Two of these side plates make the lowest bracket of a lamp's arm, 40,000 a year. They stand 16 mm apart. Positions are x forward and y up, in mm, from the outer link's pivot.

- (0, 0): spacer with a 6.05 mm knurled end
- (19.4, −10.3): inner link's pin, 4.2 mm end
- (−21.5, −49) and (−21.5, −37): 4 mm rivets through the swivel pin's head
- (−9.2, −20.2): 4 mm spring pin that stops the arm, loaded with 130 N
- (−3, −36.5): cord's strain relief, for a 10 mm hole, on one side only
- (−16, −29) and (13, −33): the cover's 6 mm tube and 3 mm peg

The swivel washer lies at y = −56, and the bracket turns above it. The arm puts up to 12 N m into the rivets. Indoors, behind covers.

The plate ties eight points together in one plane, so flat sheet does the job: 2 mm S355 steel, stamped and zinc plated. With no bends and no handed features, one die serves both sides. The plate without the strain relief simply has a spare hole.

The rivets decide the load. 12 N m over 12 mm is 1,000 N at each, or 500 N a plate. On a 4.2 mm hole in 2 mm sheet that is 60 MPa.

The outline has 6.2 mm radii round the outer points and at one corner above the rivets, with straight lines between them. This leaves 3.2 mm of metal round the 6 mm spacer hole and 4.1 mm round the lower rivet. Its lowest point is at −55.2, clear of the washer. The spacer and the stop pin press into 6 and 4 mm holes. The cover's tube and peg get 6.4 and 3.2 mm, so they slip in.

CAD program (FreeCAD, mm):

```python
"""Foot plate."""

import math
import FreeCAD as App
import Part
from FreeCAD import Vector


def polar(r, angle):
    return Vector(r * math.cos(math.radians(angle)), r * math.sin(math.radians(angle)), 0)


POST_X = -84.5
POST_TOP = 77.5
PIN_Z = POST_TOP + 1.5
RIVET_Z, RIVET_HOLE = (7, 19), 4.2  # above the pin's shoulder
SPACING = 22
BACK = 8
LOWER_SET = 152  # the way from the inner pivot to the outer one
PLATE_T = 2
OUTER_CORNER = 3.4
EAR_R = 6.2
SPACER_HOLE = 6
AXLE_END = 4.2
LOWER_START = 80
LOWER_B = polar(-SPACING, LOWER_SET)
ORIGIN = Vector(0, 0, 0)
FOOT = Vector(-63, 135, 0)  # each bracket's origin is its first outer pivot
TAIL_SEAT = Vector(-21.5, BACK - OUTER_CORNER + 1, 0)
STOP_D = 4
REACH_STOP = polar(TAIL_SEAT.x, LOWER_START) + polar(TAIL_SEAT.y, LOWER_START + 90)
RIVETS = [Vector(POST_X, PIN_Z + z, 0) - FOOT for z in RIVET_Z]
RELIEF_HOLE = 10
CORD_AT = Vector(-3, -36.5, 0)
BOSS_D = 6
PEG_D = 3
SCREW, PEG = Vector(-16, -29, 0), Vector(13, -33, 0)

# Ears that the outline wraps, taken anticlockwise
ears = [RIVETS[0], PEG, LOWER_B, ORIGIN, RIVETS[0] + Vector(0, 26, 0)]

# Round holes (place, diameter)
holes = [
    (ORIGIN, SPACER_HOLE),
    (LOWER_B, AXLE_END),
    (SCREW, BOSS_D + 0.4),
    (PEG, PEG_D + 0.2),
    (REACH_STOP, STOP_D),
    (CORD_AT, RELIEF_HOLE),
    *((p, RIVET_HOLE) for p in RIVETS),
]

outline = Part.Face(Part.makePolygon(ears + ears[:1])).makeOffset2D(EAR_R)
part = outline.extrude(Vector(0, 0, PLATE_T))
for place, d in holes:
    part = part.cut(Part.makeCylinder(d / 2, PLATE_T, place))

result = part
Part.show(result)
```
